Control surfaces on an unmanned aircraft turn on pin hinges with round 5 mm shanks. Each shank passes through a thin spar, 4 or 6 mm thick, and needs more depth to be glued into behind it. Taking the shank's axis as datum, the nearest skin's inner face is 5.5 mm above it in a control surface and at least 6 mm in the wing and tail, and at least 16 mm is free below. Along the spar 15 mm is free on either side of the axis, up to the nearest rib or the spar's end. The shank reaches 12 mm beyond the spar's far face. The servo's greatest pull on a surface is 320 N, shared mainly by the two hinges beside the horn, so reckon with 160 N along one shank. The bond sees damp and vibration. An aircraft has 32 such places, which makes 1,280 a year.

Glue length is what this part adds, so its thickness follows the shank: 12 mm. The bond in the block alone is then π × 5 × 12 = 188 mm², and 160 N gives 0.85 MPa, a small load for epoxy. The spar's own hole adds to that.

Plywood bonds well to the wooden spar, and its crossed layers keep the shank from splitting it. The outline is 26 × 15 mm. The width gives a broad glue face on the spar and stays 2 mm clear of the nearest rib. In a control surface the top edge stops 0.1 mm under the skin, which leaves a glue line there too. In the wing and tail that gap is 0.6 to 3.5 mm, so there the spar face holds the block alone: 26 × 15 mm less the hole is 370 mm², and 160 N gives 0.43 MPa, which is small as well.

The hole is 5.1 mm, for a thin film of glue round the shank. It lies 5.4 mm below the top edge, off centre, because the skin is so near on that side. The outline is laser-cut and the hole drilled, so that it stays parallel through the full 12 mm.

The part in FreeCAD (millimetres):

```python
"""Hinge block."""

import FreeCAD as App
import Part
from FreeCAD import Vector

BOND = 0.1  # glue line between a shell and its frames
HINGE_DEPTH = 6
SURFACE_SKIN = 0.5
HINGE_BLOCK = (26, 15, 12)

UNDER_SKIN = HINGE_DEPTH - SURFACE_SKIN

width, high, thickness = HINGE_BLOCK
block = Part.makeBox(width, high, thickness, Vector(-width / 2, UNDER_SKIN - BOND - high, -thickness / 2))
hole = Part.makeCylinder(5.1 / 2, thickness + 2, Vector(0, 0, -thickness / 2 - 1))

result = block.cut(hole)
Part.show(result)
```
